A mower's brake cable needs an anchor on the handle. The handle is a 22 mm steel tube, and an M6 bolt passes through it crosswise; take that bolt and the tube's axis as datum. The cable runs along the tube's inner side, 17 mm from the axis. Its 5 mm sheath comes up from below and must end about 28 mm below the bolt, while the 1.5 mm inner wire carries on upward to a lever, 22 to 25 degrees to one side, and so passes 10 mm or more beside the bolt, whose nut is on this inner side. The sheath pushes up the tube with as much as 60 N each time the brake is released and must not jump out when slack. Cable lengths vary, so its end has to be adjustable by 3 mm either way. There is 60 mm free below the bolt and 20 mm above. Rain, sun and vibration; 100,000 a year.

Glass-filled nylon moulded in one piece can hold the sheath, straddle the tube and take the bolt. The body is 30 mm long, and its sides reach past the tube's middle, so it can't swing about the bolt. A 3 mm thick tab runs up to the bolt, with a 12.6 x 6.6 mm hole that gives the 3 mm of adjustment either way.

Two ribs form a slot 4.8 mm wide, a light squeeze on the 5 mm sheath. At its upper end the slot narrows to 2 mm, so the sheath butts there and the wire passes. The two shoulders offer the round sheath about 10 mm², and 60 N on them is only some 6 MPa. The wire, though, leaves to one side and bends over the slot's upper edge; at 60 N it presses there with 23 to 26 N, and would chafe on a sharp corner. The slot's two upper corners are therefore rounded to a radius of 2.5 mm, which the 3 mm deep shoulders have room for without losing any of the sheath's seat.

A 9 mm long bridge over the slot keeps a slack sheath in. Its underside is formed by a core that comes up through a window in the floor, so the mould needs no slide for it.

The part in FreeCAD (millimetres):

```python
"""Cable clamp. Straddles the tube from the inside, z away from it; the brake cable's sheath butts on the end of its slot, and the long hole sets the cable.

The origin lies on the tube's axis, 37 mm below the bolt, and x runs up the tube. GUIDE_U and CLAMP_U are the places of bolt and origin along the handle.
"""

import math

import FreeCAD as App
import Part
from FreeCAD import Vector


def oblong(length, width, radius, x, z):
    a, b = length / 2 - radius, width / 2 - radius
    centres = [(x + a, b), (x - a, b), (x - a, -b), (x + a, -b)]
    arcs = [
        Part.makeCircle(radius, Vector(cx, cy, z), Vector(0, 0, 1), 90 * i, 90 * i + 90)
        for i, (cx, cy) in enumerate(centres)
    ]
    edges = []
    for arc, following in zip(arcs, arcs[1:] + arcs[:1]):
        edges += [arc, Part.makeLine(arc.Vertexes[-1].Point, following.Vertexes[0].Point)]
    return Part.Wire(edges)


def drafted(face, x, z0, z1, draft=1):
    """The face, centred on x, at z0 drawn up to z1, narrowing by draft."""
    length, width, radius = face
    inset = (z1 - z0) * math.tan(math.radians(draft))
    bottom = oblong(length, width, radius, x, z0)
    top = oblong(length - 2 * inset, width - 2 * inset, radius - inset, x, z1)
    return Part.makeLoft([bottom, top], True, True)


M6_HOLE = 6.6
TUBE_D = 22
TUBE_R = TUBE_D / 2
GUIDE_U = 842
CABLE_D = 5
CLAMP_U, CLAMP_L = 805, 30
# length, width, corner radius
CLAMP_PLAN = (CLAMP_L, TUBE_D + 7, 2.5)
CLAMP_TAB = (60, 14, 5)
BRIDGE_X, BRIDGE_L, BRIDGE_Z = 1, 9, TUBE_R + 8.6  # a bridge keeps the sheath in its slot, and is cored through the floor


def clamp_window():
    """Narrows by 3 degrees from below the floor up to the bridge."""
    z0 = TUBE_R - 1
    spread = (BRIDGE_Z - z0) * math.tan(math.radians(3))
    face = (BRIDGE_L + 1 + 2 * spread, CABLE_D + 0.3 + 2 * spread, 0.3 + spread)
    return drafted(face, BRIDGE_X, z0, BRIDGE_Z, 3)


def rib_section(z):
    """The rib's outline at z, drafted by 1 degree from TUBE_R + 2 and round in its inner corner."""
    d = (z - TUBE_R - 2) * math.tan(math.radians(1))
    start = Vector(-12 + d, 2.4 + d, z)
    arc_start = Vector(9, 2.4 + d, z)
    arc_middle = Vector(9 + d * math.sqrt(0.5), 2.4 + d * math.sqrt(0.5), z)
    arc_end = Vector(9 + d, 2.4, z)
    rest = Part.makePolygon([
        arc_end,
        Vector(9 + d, 1 + d, z),
        Vector(12 - d, 1 + d, z),
        Vector(12 - d, 4.8 - d, z),
        Vector(-12 + d, 4.8 - d, z),
        start,
    ])
    arc = Part.Arc(arc_start, arc_middle, arc_end).toShape()
    return Part.Wire([Part.makeLine(start, arc_start), arc] + rest.Edges)


tube_points = [(-TUBE_R - 0.4, -7), (TUBE_R + 0.4, -7), (TUBE_R + 0.1, TUBE_R), (-TUBE_R - 0.1, TUBE_R)]
tube_wire = Part.makePolygon([Vector(-20, y, z) for y, z in tube_points + tube_points[:1]])
tube = Part.Face(tube_wire).extrude(Vector(40, 0, 0))
tube = tube.makeFillet(1, [
    e for e in tube.Edges
    if e.BoundBox.XLength > 39 and e.CenterOfMass.z > TUBE_R - 0.01
])

# starts inside the floor, just above the point where the inner corner is sharp
rib = Part.makeLoft([rib_section(TUBE_R + 2.5), rib_section(TUBE_R + 11)], True, True)
bend = Vector(12, 1, TUBE_R + 6.5)
bend_edge = min(rib.Edges, key=lambda e: e.CenterOfMass.distanceToPoint(bend))
rib = rib.makeFillet(2.5, [bend_edge])  # the wire bends over this corner

clamp = drafted(CLAMP_PLAN, 0, -6, TUBE_R + 3)
top_face = max(clamp.Faces, key=lambda f: f.CenterOfMass.z)
clamp = clamp.makeFillet(1.9, top_face.Edges)
clamp = clamp.fuse(drafted(CLAMP_TAB, GUIDE_U - CLAMP_U - 18, TUBE_R, TUBE_R + 3))
clamp = clamp.cut(tube)
clamp = clamp.fuse(rib)
clamp = clamp.fuse(rib.mirror(Vector(0, 0, 0), Vector(0, 1, 0)))
clamp = clamp.fuse(drafted((BRIDGE_L, 8, 0.5), BRIDGE_X, BRIDGE_Z, TUBE_R + 11))
clamp = clamp.cut(clamp_window())
clamp = clamp.cut(drafted((M6_HOLE + 6, M6_HOLE, 3.2), GUIDE_U - CLAMP_U, TUBE_R - 1, TUBE_R + 4, 0))

result = clamp.removeSplitter()
Part.show(result)
```
